- The round wall of a wafer dryer's spinning chamber; it keeps in spray and hot nitrogen.
- Datum: the rotor's axis; depth from the front plate's rear face; angles counter-clockwise from the right, seen from the front.
- It is welded between that plate and a rear flange at depth 188. The flange's screws stand on radius 172.5.
- Below, from −99 to −61 degrees, a drain trough takes its place.
- The rotor is 260 mm across. Nozzles stand 21 mm in from the wall and must clear it by 8 mm.
- Through the wall: eight M8 nozzles at 27.5 degrees, depth 37 to 177, in a plastic manifold that grows 1 mm more than steel over that length; two M10 bushes at 126 degrees, depth 123 and 151; purge gas at 52 degrees and drying gas at 170 degrees, both about depth 55.
- Heated to 82 °C from outside; deionized water, hydrogen peroxide.
- 200 a year.

Radius first: 130 mm of rotor, 21 mm of nozzle and 8 mm of clearance make 159 mm. I take 161 mm inside, which leaves about 10 mm at the nozzles and keeps the outside, at 163 mm, away from the flange's screws.

The material is 2 mm 316L sheet. It welds to plate, flange and trough, can be electropolished, and passes the outside heat. The blank, 188 mm by about 910 mm, is laser-cut with all its openings and then rolled through 322 degrees. The gap is where the trough goes.

- Nozzle holes are 9 mm for M8 stems. The 0.5 mm each side takes the manifold's growth, shared between both ends.
- The bushes' holes are 10.3 mm.
- Purge gas enters by two 3 mm holes, 8 mm apart.
- Drying gas enters by a slot of 66 x 26 mm with 6 mm corners, its long side along the axis.

The model, in build123d:

```python
"""Bowl shell. Rolled, and open along the trough.
z = 0 is the front plate's rear face, and the shell runs from there toward -z.
The depths named below count from a plane 17 mm in front of that face (BOWL_FRONT)."""

from build123d import *

WALL = 12
PLATE_T = 5
BOWL_R, BOWL_T = 161, 2
BOWL_OUT = BOWL_R + BOWL_T
BOWL_FRONT, BOWL_END = WALL + PLATE_T, 205
BOWL_L = BOWL_END - BOWL_FRONT
TROUGH_EDGES = (-99, -61)
RINSE_ANGLE, NOZZLE_DEPTHS = 27.5, [54 + 20 * k for k in range(8)]
EMITTER_HOLE = 10.3
NOZZLE_ROOM = 9  # the shell's holes; the hot manifold outgrows it by 1 between the end nozzles
DRY_ANGLE, DRY_DEPTH, DRY_SLOT = 170, 72, (66, 26)
PURGE_ANGLE, PURGE_DEPTH, PURGE_JETS = 52, 72, (-4, 4)
ION_ANGLE = 126
EMITTER_DEPTHS = (140, 168)
UP = (Align.CENTER, Align.CENTER, Align.MIN)
Z = Vector(0, 0, 1)


def drill(d, depth, *places, along=-Z):
    """Plain holes from their mouths."""
    with Locations(*[Plane(Vector(p), z_dir=along) for p in places]):
        Cylinder(d / 2, depth, align=UP, mode=Mode.SUBTRACT)


def on_bowl(angle, depth, radius=0):
    """On the bowl's wall: z outward, x toward the rear, y counter-clockwise."""
    return Rot(0, 0, angle) * Pos(radius, 0, -depth) * Rot(0, 90, 0)


with BuildPart() as shell:
    with BuildSketch(Plane.XZ.rotated((0, 0, TROUGH_EDGES[1]))):
        with Locations((BOWL_R, 0)):
            Rectangle(BOWL_T, BOWL_L, align=(Align.MIN, Align.MAX))
    revolve(axis=Axis.Z, revolution_arc=360 + TROUGH_EDGES[0] - TROUGH_EDGES[1])
    for angle, d, holes in ((RINSE_ANGLE, NOZZLE_ROOM, [(x, 0) for x in NOZZLE_DEPTHS]), (ION_ANGLE, EMITTER_HOLE, [(x, 0) for x in EMITTER_DEPTHS]),
                            (PURGE_ANGLE, 3, [(PURGE_DEPTH, y) for y in PURGE_JETS])):
        with Locations(on_bowl(angle, -BOWL_FRONT, BOWL_OUT + 1)):
            drill(d, 3 * BOWL_T, *holes)
    with BuildSketch(on_bowl(DRY_ANGLE, DRY_DEPTH - BOWL_FRONT, BOWL_R)):
        RectangleRounded(*DRY_SLOT, 6)
    extrude(amount=2 * BOWL_T, both=True, mode=Mode.SUBTRACT)

result = shell.part
```
